Please design the plate that closes the end of a drone's equipment bay. The same plate serves front and rear, 200 a year.

The bay lies between two decks, 38 mm apart inside and 2 mm thick, with slots for 24 mm tabs at y ±28.5 from the centre line. Frame tubes of 30 mm pass at y ±66. Clamp blocks round them fill y 41.5 to 90.5 and end 1 mm inside your plate. Their end faces are hollowed 1.2 mm deep inside a 1.8 mm rim. The decks must pull tight on those blocks before they touch the plate.

At the front, leads go out: two of 2 mm at y ±12, 1.8 mm above mid-height, and four of 0.8 mm side by side at the centre, 3.5 mm above it. A foam seal sticks to the inside round them. Rain and jets reach the outside; the plate carries no other load.

With no load but water, 2 mm phenolic laminate is enough, routed flat with its tabs in one pass.

The tubes leave 102 mm between them, so I make the plate 100 mm wide. It then overlaps each clamp block by 8.5 mm, and a bead of sealant can close the gap, which is 1 mm at the block's rim and 2.2 mm over its hollows. Its height is 37.7 mm: the decks reach the clamp blocks first, with 0.3 mm to spare. Two tabs on each long edge stand 2 mm proud, so none sticks out beyond a deck. Each has two round reliefs at its root, so that the shoulder can sit flat. The reliefs cut 1.1 mm into the plate, and they and the 0.3 mm gap would let jets in, so the bead of sealant must run along both decks too. Water could also come through the decks round the tabs, so their slots must be filled with sealant from outside.

All the leads share one slot, 5 mm wide and 39 mm long overall. It is bowed upward by 3.5 mm, so the middle bundle and both outer leads lie on its centre line. One slot leaves a simple outline for the foam to seal, and at the rear the same slot is covered.

CAD program (CadQuery, mm):

```python
"""Bulkhead."""

import math

import cadquery as cq

PLATE = 2
RELIEF_R = 1.1
DECK_GAP = 38
TAB = 24
PANEL_HEIGHT = DECK_GAP - 0.3  # so that the decks draw the clamps onto the rails before they meet the panels
BULKHEAD_WIDTH = 100
BULKHEAD_TAB_Y = 28.5
OUTLET_WIDTH, OUTLET_RISE, OUTLET_SLOT = 34, 3.5, 5


def grid_of(size, x=0, y=0):
    return [(x + i * size[0] / 2, y + j * size[1] / 2) for i in (-1, 1) for j in (-1, 1)]


def tabs(plate, places, width):
    """Tabs on a plate's edge, with a relief for the cutter at each root."""
    roots = [(x + i * (width + PLATE) / 2, y) for x, y in places for i in (-1, 1)]
    blanks = cq.Workplane("XY").pushPoints(places).rect(width, 2 * PLATE).extrude(PLATE)
    reliefs = cq.Workplane("XY").pushPoints(roots).circle(RELIEF_R).extrude(PLATE)
    return plate.union(blanks).cut(reliefs)


def arc_slot(width, rise, height):
    """A round-ended slot along an arc that starts and ends on the x axis."""
    half, r = width / 2, height / 2
    angle = 2 * math.atan2(rise, half)  # from the middle of the arc to its end
    dx, dy = r * math.sin(angle), r * math.cos(angle)
    return (
        cq.Workplane("XY")
        .moveTo(-half - dx, dy)
        .threePointArc((0, rise + r), (half + dx, dy))
        .threePointArc((half + dy, -dx), (half - dx, -dy))
        .threePointArc((0, rise - r), (-half + dx, -dy))
        .threePointArc((-half - dy, -dx), (-half - dx, dy))
        .close()
        .extrude(PLATE)
    )


bulkhead = cq.Workplane("XY").rect(BULKHEAD_WIDTH, PANEL_HEIGHT).extrude(PLATE)
bulkhead = tabs(bulkhead, grid_of((2 * BULKHEAD_TAB_Y, PANEL_HEIGHT)), TAB)
bulkhead = bulkhead.cut(arc_slot(OUTLET_WIDTH, OUTLET_RISE, OUTLET_SLOT))

result = bulkhead
```
